- Supports the lower edges of a batch of wafers, on two combs, from an upright post.
- Post: 35 mm wide, 8 thick, with a 4.5 mm slot up its centre. Two M4 screws, one above the other, come through the slot from behind and clamp the fork at any height, with 3 kN each.
- Lowest setting: the face under the combs is 18.75 mm above the carriage plate, with the lower screw 5 mm above that plate.
- Combs: 97 x 25 mm, centred 38.5 mm to each side and 57 mm ahead of the post's front face. Each has M3 inserts at ±44.5 along its length and 3.8 mm pegs at ±15. Screws enter from below.
- A hand may press 150 N down on a tip, without lasting bend or slip.
- One per slide, 200 a year.

A press on a tip, 105.5 mm ahead of the post, gives 15.8 N m. A plate 7.5 mm thick has too little height at the post for that, so a heel, 44 mm wide, deepens it to 18.5 mm, all that the lowest setting allows. The two M4 sit 10 mm apart in height. At 3 kN each, the joint starts to open at about 21 N m.

A notch 35.05 mm wide and 8 mm deep holds the fork square on the post. Its corners are drilled out at 3 mm, because a cutter would leave a radius there.

The prongs are 25 mm wide, like the combs. A recess 2 mm deep underneath hides the comb screws' heads. At the prong's root the stress is 150 x 76.5 / 133 = 86 MPa, modest for 6061-T6.

The fork is milled and notched from the heel's side, then faced under the combs, then tapped from the rear.

The model, in build123d:

```python
"""Fork, built upside down: Z = 0 is the face under the combs, and the heel rises from it. Y = 0 is the post's rear face, and the prongs point to -Y."""

from collections import namedtuple
from build123d import *

PITCH = {2: 0.4, 3: 0.5, 4: 0.7, 5: 0.8, 6: 1}
CLEARANCE = {2: 2.4, 3: 3.4, 4: 4.5, 5: 5.5}
COUNTERBORE = {3: 6.5, 4: 8, 5: 9.5}
DRILL_POINT = 0.3  # a 118 degree point's length, in diameters
Holes = namedtuple("Holes", "kind d depth at out through head sink", defaults=(False, 0, 0))
PY = (0, 1, 0)
PZ = (0, 0, 1)


def tapped(m, depth, at, out, through=False, mouth=0):
    return Holes("tapped", m, depth, at, out, through, mouth)


def drilled(d, depth, at, out, mouth=0):
    return Holes("drilled", d, depth, at, out, True, mouth)


def counterbored(m, depth, sink, at, out, head=0):
    return Holes("counterbored", CLEARANCE[m], depth, at, out, True, head or COUNTERBORE[m], sink)


def pilot(holes):
    """Diameter and depth of the hole that is drilled ahead of a tap or reamer."""
    if holes.kind == "tapped":
        return holes.d - PITCH[holes.d], holes.depth + 1.5 * PITCH[holes.d] + 0.2
    return round(holes.d) - (0.1 if holes.d < 5 else 0.2), holes.depth + 0.6


def on_z(spots, z):
    return [(x, y, z) for x, y in spots]


def both_sides(x, *ys):
    return [(side * x, y) for y in ys for side in (1, -1)]


def symmetric(half):
    """A closed outline from its right half. Corners are (x, y) or (x, y, radius), anticlockwise."""
    return half + [(-x, *rest) for x, *rest in reversed(half)]


def oblong(half_width, y0, y1, r=0):
    return symmetric([(half_width, y0, r), (half_width, y1, r)])


POST_W = 35
POST_T = 8
FORK_X, FORK_L, FORK_T, PRONG_W, FORK_BRIDGE, FORK_CORNER, NOTCH_PLAY, NOTCH_RELIEF = 51, 113.5, 7.5, 25, 37, 9.5, 0.05, 3
HEEL_X, HEEL_L, HEEL_T, HEEL_PITCH = 22, 22, 18.5, 10  # the heel bears on the post, with two screws one above the other
HEEL_SCREWS = (FORK_T / 2, FORK_T / 2 + HEEL_PITCH)
PRONG_X = FORK_X - PRONG_W / 2
NOTCH_X = (POST_W + NOTCH_PLAY) / 2
RECESS_W, RECESS_DEPTH, RECESS_L, RECESS_R = 16, 2, 98, 3.2
FORK_OUTLINE = symmetric([(FORK_X - PRONG_W, -FORK_BRIDGE, 3.5), (FORK_X - PRONG_W, -FORK_L, 0.5), (FORK_X, -FORK_L, 1.5), (FORK_X, -FORK_CORNER), (FORK_X - FORK_CORNER, 0)])
COMB_L = 97
COMB_Y = COMB_L / 2 - FORK_L
COMB_SCREWS, COMB_PEGS = (-44.5, 44.5), (-15, 15)
PEG_HOLE = 4
COMB_SCREW_SEAT, COMB_SCREW_SINK = 6.4, 0.5  # spot faces, so that the screws fill their inserts
PRONG_HOLES = [
    counterbored(3, FORK_T - RECESS_DEPTH, COMB_SCREW_SINK, on_z(both_sides(PRONG_X, *(COMB_Y + y for y in COMB_SCREWS)), FORK_T - RECESS_DEPTH), PZ, COMB_SCREW_SEAT),
    drilled(PEG_HOLE, FORK_T - RECESS_DEPTH, on_z(both_sides(PRONG_X, *(COMB_Y + y for y in COMB_PEGS)), FORK_T - RECESS_DEPTH), PZ)]
FORK_HOLES = PRONG_HOLES + [
    drilled(NOTCH_RELIEF, HEEL_T, on_z(both_sides(NOTCH_X, -POST_T), HEEL_T), PZ),
    tapped(4, 10.2, [(0, -POST_T, z) for z in HEEL_SCREWS], PY)]
HANGING = (Align.CENTER, Align.CENTER, Align.MAX)


def shape(corners):
    """The sketch of an outline."""
    with BuildSketch() as flat:
        Polygon(*[c[:2] for c in corners], align=None)
        for x, y, *r in corners:
            if r and r[0]:
                fillet(flat.vertices().sort_by_distance((x, y, 0))[0], r[0])
    return flat.sketch


def drill_shape(d, depth):
    """A blind hole as the drill leaves it."""
    with BuildPart() as hole:
        with BuildSketch(Plane.XZ):
            Polygon((0, 0), (0, -depth - DRILL_POINT * d), (d / 2, -depth), (d / 2, 0), align=None)
        revolve(axis=Axis.Z)
    return hole.part


def cut_holes(groups):
    """Cuts groups of holes into the piece that is being built."""
    for g in groups:
        with Locations(*[Plane(at, z_dir=g.out) for at in g.at]):
            Cylinder(g.d / 2, g.depth, align=HANGING, mode=Mode.SUBTRACT)
            if g.kind in ("tapped", "reamed") and not g.through:
                add(drill_shape(*pilot(g)), mode=Mode.SUBTRACT)
            if g.sink:
                Cylinder(g.head / 2, g.sink, align=HANGING, mode=Mode.SUBTRACT)
            elif g.head:
                Cone(g.d / 2, g.head / 2, (g.head - g.d) / 2, align=HANGING, mode=Mode.SUBTRACT)


def fork_plate():
    """The two prongs and their bridge."""
    with BuildPart() as plate:
        extrude(shape(FORK_OUTLINE), FORK_T)
        with BuildSketch(Plane.XY.offset(FORK_T)):  # the comb screws' heads lie in these recesses
            with Locations(*both_sides(PRONG_X, -FORK_L)):
                RectangleRounded(RECESS_W, 2 * RECESS_L, RECESS_R)
        extrude(amount=-RECESS_DEPTH, mode=Mode.SUBTRACT)
        with BuildSketch(Plane.YZ):  # the rims are bevelled at the tips
            with Locations((-FORK_L, FORK_T)):
                RegularPolygon(RECESS_DEPTH, 4)
        extrude(amount=FORK_X, both=True, mode=Mode.SUBTRACT)
    return plate.part


def cut_notch(height):
    """The notch that keeps a fork square on the post."""
    Box(2 * NOTCH_X, POST_T, height, align=(Align.CENTER, Align.MAX, Align.MIN), mode=Mode.SUBTRACT)


with BuildPart() as fork:
    add(fork_plate())
    extrude(shape(oblong(HEEL_X, -HEEL_L, 0)), HEEL_T)  # the heel
    cut_notch(HEEL_T)
    cut_holes(FORK_HOLES)

result = fork.part
```
